- Connects the start of a transformer's high-voltage winding to a cable above the coil: 58 A at most.
- Datum: coil axis, measured forward, and coil underside, measured up. The coil is 276 mm high, its conductors ending 10 mm inside each end.
- An upright duct at the middle of the coil's front, 129.4 to 139 mm forward, can hold the part. Turns wound over the duct need support there. Allow 1.5 mm of insulating tape on each face.
- The winding's soft aluminium wire, 7.1 mm wide, comes up behind, its front face 131 mm forward from 292 to 310 mm high. It may carry current but no force.
- The cable's M6 ring lug, with 17 mm washers, sits at 338 mm, facing forward. Tightening torque is 5 N m; the cable may pull forward with 50 N.
- An earthed clamp's edge is 111.2 mm forward from 303 mm up; keep 10 mm of air, bolt head included.
- Quantity: 6,000 a year, three per transformer.

The wire is too soft to hold a terminal, so the coil itself has to. I use a straight bar whose tail is wound into the front duct from the bottom of the conductors to the top. The coil grips it over that length, and it carries the outer turns across the duct. The wire is only welded to its back.

The duct less two layers of tape leaves room for 6.35 mm of thickness. With a width of 25.4 mm the current is a mere 58 A / 161 mm² = 0.4 A/mm². The cable pulls 62 mm above the coil, which gives 50 N x 62 mm / 171 mm³ = 18 MPa, and the bolt's torque adds 5,000 / 683 = 7 MPa. Aluminium 6101-T6 takes that easily and welds to the wire.

The bar is pierced and sheared, 338 mm long, with one 6.6 mm hole 10 mm from its top and no bends. The contact end is tinned; the weld's place and the tail stay bare.

The model, in CadQuery:

```python
"""Start terminal. The coil grips its tail, so the lap weld of the wire carries current only. Origin: the lower end of its back."""

import cadquery as cq

WINDOW_H = 332
CLEAR = {6: 6.6, 8: 9, 10: 11, 12: 13.5}  # holes for bolts
YOKE_GAP = 2  # over the upper blocks: the yoke seats on the legs, and the tie rods draw the clamps down to the coils
BLOCK_H = 27
COIL_H = WINDOW_H - YOKE_GAP - 2 * BLOCK_H
END_MARGIN = 10  # collars beyond the conductor: 19 of creepage from primary to secondary
WINDING_H = COIL_H - 2 * END_MARGIN
BAR_T = 6.35
TAB_END = 10
START_W, START_RISE = 25.4, 72  # START_RISE: from the winding up to the hole

bar_h = WINDING_H + START_RISE + TAB_END

bar = (
    cq.Workplane("XZ")
    .moveTo(0, bar_h / 2)
    .rect(START_W, bar_h)
    .moveTo(0, WINDING_H + START_RISE)
    .circle(CLEAR[6] / 2)
    .extrude(BAR_T)
)

result = bar
```
